- Seat for a disc spring under the thrust bearing that carries a drilling machine's swinging column. One lies on the fixed post's cast-iron shelf, the other under the bearing; two springs stand between them.
- Everything is centred on the post, which is 101.2 mm in diameter here. The shelf is 172 mm across.
- Springs: 200 x 102 x 5.5 mm, 12.5 mm high when free and 11.5 mm when fitted. Each meets this part with its inner edge.
- Bearing washer: 100 x 135 mm; it does not turn.
- From shelf to washer there are 29 mm, for two springs and two of these parts.
- Force: 12.6 kN, and 13.4 kN when the column is drawn down by 0.15 mm.
- Greased and enclosed.
- 600 a year, two for each machine.

A disc spring bears on a narrow edge, which would work its way into the iron shelf. A flat steel ring spreads that force, though only by about its own thickness, because the spring presses at the bore: over 108 x 102 mm it is 13,400 / 990 = 13.5 N/mm², which cast iron bears easily. The outside equals the bearing washer's, but the upper ring does not hold the washer up out to its rim: the spring carries both near the bore, about 7 mm inside the balls' circle. The washer takes that bending itself. Reckoned alone and as 6 mm thick, it has 13,400 x 7 / (2 x 3.14) = 14,900 N mm on a section modulus of 17.5 x 6² / 6 = 105 mm³, which is 142 N/mm² and little for hardened bearing steel. The bore clears the post by 0.4 mm all round.

The thickness follows from the height: (29 - 2 x 11.5) / 2 = 3 mm. It has to be true, because the springs are stiff. Pressed in by 1 mm, each gives 12.6 kN and from there 10.8 kN/mm more, so the pair gives 5.4 kN/mm, and an error of 0.1 mm in one ring shifts the lifting force by 0.5 kN. I therefore cut the rings from C45 plate and grind both faces. The same ring serves above and below.

The part in FreeCAD (millimetres):

```python
"""Post shim."""

import FreeCAD as App
import Part
from FreeCAD import Vector

BEARING = {"51120": (100, 135, 25)}
POST_SHIM = 3
POST_SPRING = (200, 102, 5.5, 11.5)


def ring(outside, inside, height):
    return Part.makeCylinder(outside / 2, height).cut(Part.makeCylinder(inside / 2, height))


result = ring(BEARING["51120"][1], POST_SPRING[1], POST_SHIM)
Part.show(result)
```
